- The axle on which a robot's gripper rolls in a bevel-gear wrist. Datum: the crossing of the wrist's axes; down is toward the gripper.
- Centre block: two bronze bushes, 8 mm bore, from 17 to 21 mm above and below the datum. The shaft turns in them and is held lengthwise at the upper one.
- Gripper's gear: 12 mm bore, from 29.5 to 45 mm below.
- Gripper's plate: 5 mm thick, 8.1 mm hole, directly under the gear. An M8 lock nut, 9.2 mm high, pulls it against the shaft.
- Idler gear, starting 29.5 mm above: two bearings, 6 × 13 × 5 mm, stacked from 32.5 to 42.5 mm above. They must not slide off.
- The shaft must be held still while the nut is tightened.
- Load: 11 N m of bending at the gear's inner face, reversing as the gripper rolls.
- Two a year.

Bending of 11 N m in an 8 mm bush size decides the material. The journal is 7.95 mm, so its section modulus is 49 mm³ and the stress 11,000 / 49 = 220 MPa. Turned from tempered 42CrMo4 with a yield of 900, it also has room for the notch effect. A 1.8 mm fillet eases the step to the gear's seat, where the moment is highest.

That seat is 11.98 mm and ends level with the gear's back. The nut therefore clamps the plate on steel. The M8 end is 15.5 mm long and stands just past the nut.

Two clip grooves, one on each side of the upper bush, hold the shaft lengthwise. The top steps down to 6 mm for the bearings, with a circlip groove above them.

Between the upper clip and the idler gear I mill two flats, 7 mm across, for a spanner.

The part in build123d (millimetres):

```python
"""Roll shaft. 5 kg held level bends it with 11 N m at the fillet: 220 MPa, 320 with the notch."""

from build123d import *

LEAD = 0.5  # lead-in of bores and shafts
TIGHT = 0.02
B686 = (6, 13, 5)
CLIP, WIDE_CLIP, CLIP_PLAY = (5, 11, 0.7), (7, 14, 0.9), 0.1  # DIN 6799: groove, outside, thickness
CLIP_GROOVE = CLIP[2] + CLIP_PLAY
BEVEL_FACE = 29.5
BEVEL_BACK = 45
RING = 40
RING_WALL = 3
ROLL_BUSH = (8, 10)
BUSH_FLANGE = (3, 1)
RUN = 0.05
IDLER_SEAT_Z, ROLL_HUB_D, ROLL_THREAD, ROLL_CIRCLIP = 32.5, 12, (8, 15.5), (5.7, 8.6, 0.7)  # DIN 471 for 6
ROLL_FILLET, ROLL_FLATS = 1.8, (7, 23.5, 29.5)  # a spanner holds the shaft against its nut
SIDES = (1, -1)


def rod(d, z0, z1, at=(0, 0), mode=Mode.ADD):
    with Locations((*at, (z0 + z1) / 2)):
        Cylinder(d / 2, abs(z1 - z0), mode=mode)


def slab(xs, ys, zs, mode=Mode.ADD):
    with Locations(tuple(sum(v) / 2 for v in (xs, ys, zs))):
        Box(*(abs(v[1] - v[0]) for v in (xs, ys, zs)), mode=mode)


def span(size, middle=0):
    return middle - size / 2, middle + size / 2


def lead_in(part, *rims, size=LEAD):
    """Chamfers the circular edges about z that are given as (diameter, z)."""
    rounds = part.edges().filter_by(GeomType.CIRCLE)
    chamfer([e for e in rounds for d, z in rims if abs(2 * e.radius - d) < 1e-4 and (e.arc_center - Vector(0, 0, z)).length < 1e-4], size)


def clip_groove(z, clip=CLIP):
    """The groove of an E-clip whose middle is at z."""
    with BuildSketch(Plane.XY.offset(z)) as ring:
        Circle(clip[1] / 2)
        Circle(clip[0] / 2, mode=Mode.SUBTRACT)
    extrude(ring.sketch, (clip[2] + CLIP_PLAY) / 2, both=True, mode=Mode.SUBTRACT)


RING_INSIDE = RING / 2 - RING_WALL
ROLL_CLIPS = (RING_INSIDE - RUN - WIDE_CLIP[2] / 2, RING / 2 + BUSH_FLANGE[1] + RUN + WIDE_CLIP[2] / 2)
ROLL_TOP = IDLER_SEAT_Z + 2 * B686[2]

end, hub_d, journal, (flats, *flats_z) = -BEVEL_BACK - ROLL_THREAD[1], ROLL_HUB_D - TIGHT, ROLL_BUSH[0] - RUN, ROLL_FLATS
with BuildPart() as part:
    rod(journal, -BEVEL_FACE, IDLER_SEAT_Z)
    rod(hub_d, -BEVEL_BACK, -BEVEL_FACE)
    fillet(part.edges().group_by(Axis.Z)[2].filter_by(GeomType.CIRCLE).sort_by(SortBy.RADIUS)[0], ROLL_FILLET)
    rod(B686[0], IDLER_SEAT_Z, BEVEL_BACK)
    rod(ROLL_THREAD[0], end, -BEVEL_BACK)
    lead_in(part, (ROLL_THREAD[0], end), (B686[0], BEVEL_BACK))
    lead_in(part, (journal, IDLER_SEAT_Z), size=0.3)
    for z in ROLL_CLIPS:
        clip_groove(z, WIDE_CLIP)
    clip_groove(ROLL_TOP + CLIP_GROOVE / 2, ROLL_CIRCLIP)
    for s in SIDES:
        slab((s * flats / 2, s * journal), span(2 * journal), flats_z, Mode.SUBTRACT)

result = part.part
```
